A servo motor needs a ring that fills the 23 mm between its stator housing and rear housing and keeps the winding's leads away from the brake. With z = 0 at the front seam, it receives the stator housing's 178 f7 spigot, 7 mm long, and enters the rear housing's 178 H7 recess, 7.5 mm deep, at z = 23 with a 174 x 2 O-ring; four M8 screws at (85, 50.5) and its quarter turns clamp it with 80 kN in all, and a 5 mm dowel at (39, -88) must align both neighbours. Three thick phase leads rise near (-21, 64) and a thin sensor pair at 82 mm radius and 60°, the brake's armature turns at 62.5 mm radius from z = 58.7, the eight-lobed outline is 190 mm across flats, and 3,000 rings a year will face coolant spray.

Two lugs inside the ring hold the leads, and they are the reason to cast it: gravity die casting in A356 forms them with the lobes and the screw holes. Turning then finishes only the recess, the spigot and the seams.

Each lug is 9 mm wide and 6 mm thick and carries an 8 mm post, 12 mm high, at 73 mm radius. The posts stand at 116° and 68°, close to the two groups of leads. They end at z = 41, well before the armature, and keep the leads outside its radius.

Eight holes are cast with draft, from 11.5 mm in front to just under 10 mm behind, so M8 passes without drilling; four of them only lighten the lobes. The seams have some 5,000 mm² of metal, which 80 kN loads to about 16 MPa.

One dowel hole, reamed right through to 4.97 mm, grips a pin that reaches into both neighbours.

CAD program (build123d, mm):

```python
"""Spacer ring. Here z counts from the motor's mounting face, so the front seam, the brief's z = 0, lies at z = 205."""

import math
from build123d import *

FLANGE = 192
HALF, LOBE_R, LOBE_OFFSET = 95, 10, 50.5
LOBE_OUT = HALF - LOBE_R
VALLEY_R, VALLEY_BLEND, CROWN_R, CROWN_BLEND = 92.5, 8, 190, 3
RING_Z = 205
REAR_Z = 228
RECESS_D = 178
SPIGOT_D = 177.95
SPIGOT_L = 7
RECESS_L = 7.5
ORING_FLOOR_D = 174.6
ORING_GROOVE = 2.8
ORING_AT = 3.2
LEAD_IN = 0.8
DOWEL_AT = (39, -88)
DOWEL_TIGHT = 4.97
STOCK = 1.2
DRAFT = 1
CORE_DRAFT = 2
ROOM_R = 87
LUG_ANGLES, LUG_W, LUG_T, POST_R, POST_D, POST_L = (116, 68), 9, 6, 73, 8, 12
LUG_Z = REAR_Z + SPIGOT_L - LUG_T - 1


def turned(point, angle):
    """The point (x, y), turned about the origin."""
    c, s = math.cos(math.radians(angle)), math.sin(math.radians(angle))
    return (point[0] * c - point[1] * s, point[0] * s + point[1] * c, *point[2:])


def around(point, count, start=0):
    return [turned(point, start + k * 360 / count) for k in range(count)]


def corners(x, y, at=(0, 0)):
    return [(at[0] + i * x, at[1] + j * y) for i, j in ((-1, -1), (1, -1), (1, 1), (-1, 1))]


def lean(length, angle):
    return length * math.tan(math.radians(angle))


def at_height(points, z):
    return [(x, y, z) for x, y in points]


COVER_HOLES = around((LOBE_OFFSET, LOBE_OUT), 4)
TIE_HOLES = around((LOBE_OUT, LOBE_OFFSET), 4)


def outline(points, plane=Plane.XY):
    """A sketch through corners (u, v) or (u, v, radius). On Plane.XZ it is the half section of a revolve."""
    with BuildSketch(plane) as sketch:
        with BuildLine():
            Polyline([p[:2] for p in points], close=True)
        make_face()
        for u, v, radius in (p for p in points if len(p) == 3):
            fillet(sketch.vertices().sort_by_distance((u, v))[0], radius)
    return sketch.sketch


def half_section(*points):
    return outline(points, Plane.XZ)


def body_section(z, grow=0.0, gusset=0.0):
    """The eight-lobed section at z, larger by grow all round, and by gusset more in the valleys."""
    out, offset, lobe, crown = LOBE_OUT - gusset, LOBE_OFFSET + gusset / 4, LOBE_R + grow + gusset, CROWN_R + grow
    with BuildSketch(Plane.XY.offset(z)) as section:
        Rectangle(2 * crown, 2 * offset)
        for side in (-1, 1):
            with Locations(Pos(side * (HALF - CROWN_R), 0) * Rot(0, 0, 90)):
                Circle(crown, mode=Mode.INTERSECT)
        Rectangle(2 * out, 2 * (offset + lobe))
        with Locations([Pos(x, y) * Rot(0, 0, 180 * (x > 0)) for x, y in corners(out, offset)]):
            Circle(lobe)
        RectangleRounded(2 * (offset + lobe), 2 * (HALF + grow), lobe)
        Circle(VALLEY_R + grow + gusset)
        fillet([v for v in section.vertices() if abs(math.hypot(v.X, v.Y) - VALLEY_R - grow - gusset) < 0.01], VALLEY_BLEND - grow)
        fillet([v for v in section.vertices() if abs(v.X) > LOBE_OUT and abs(v.Y) < offset], CROWN_BLEND - grow)
    return section.sketch


def recess_section(z, way):
    """The faced seam at z and the recess for a spigot, which runs along way."""
    r = RECESS_D / 2
    return half_section((0, z - 2 * way), (FLANGE, z - 2 * way), (FLANGE, z), (r + lean(1.2, 25), z), (r, z + way * 1.2), (r, z + way * RECESS_L, 0.4), (0, z + way * RECESS_L))


def spigot_section(z, way, inner, d=SPIGOT_D):
    """What is turned away round a spigot that stands on the seam at z and points along way."""
    r, tip = d / 2, z + way * SPIGOT_L
    near, far = (z + way * (ORING_AT + side * ORING_GROOVE / 2) for side in (-1, 1))
    return half_section((FLANGE, z), (r, z, 0.4), (r, near), (ORING_FLOOR_D / 2, near), (ORING_FLOOR_D / 2, far), (r, far), (r, tip - way * LEAD_IN), (r - LEAD_IN, tip),
                        (inner, tip), (inner, tip + 2 * way), (FLANGE, tip + 2 * way))


def boss(d, height):
    """A drafted boss or core pin, d across at z = 0; a negative height points down."""
    with BuildPart() as part:
        revolve(half_section((0, 0), (d / 2, 0), (d / 2 - lean(abs(height), CORE_DRAFT), height), (0, height)), Axis.Z)
    return part.part


def cast_spacer_ring():
    front, seam, tip = RING_Z - STOCK, REAR_Z + STOCK, REAR_Z + SPIGOT_L + STOCK
    with BuildPart() as ring:
        extrude(body_section(front, 0.2), seam - front, taper=DRAFT)  # drafted
        with Locations((0, 0, seam)):
            add(boss(SPIGOT_D + 2 * STOCK + 0.4, SPIGOT_L))
        revolve(half_section((0, front), (ROOM_R - 1, front), (ROOM_R - 1 - lean(tip - front, CORE_DRAFT), tip), (0, tip)), Axis.Z, mode=Mode.SUBTRACT)
        for angle in LUG_ANGLES:
            lug = [turned(p, angle) for p in ((POST_R - LUG_W / 2, -LUG_W / 2, 3), (ROOM_R, -LUG_W / 2), (ROOM_R, LUG_W / 2), (POST_R - LUG_W / 2, LUG_W / 2, 3))]
            extrude(outline(lug, Plane.XY.offset(LUG_Z + LUG_T)), -LUG_T, taper=3)
            with Locations(turned((POST_R, 0, LUG_Z + LUG_T), angle)):
                add(boss(POST_D, POST_L))
        with Locations(at_height(TIE_HOLES + COVER_HOLES, front)):
            add(boss(11.5, seam - front), mode=Mode.SUBTRACT)
    return ring.part


with BuildPart() as ring:
    add(cast_spacer_ring())
    revolve(recess_section(RING_Z, 1), Axis.Z, mode=Mode.SUBTRACT)
    revolve(spigot_section(REAR_Z, 1, ROOM_R - 4), Axis.Z, mode=Mode.SUBTRACT)
    with Locations((*DOWEL_AT, REAR_Z)):
        Hole(DOWEL_TIGHT / 2)

result = ring.part
```
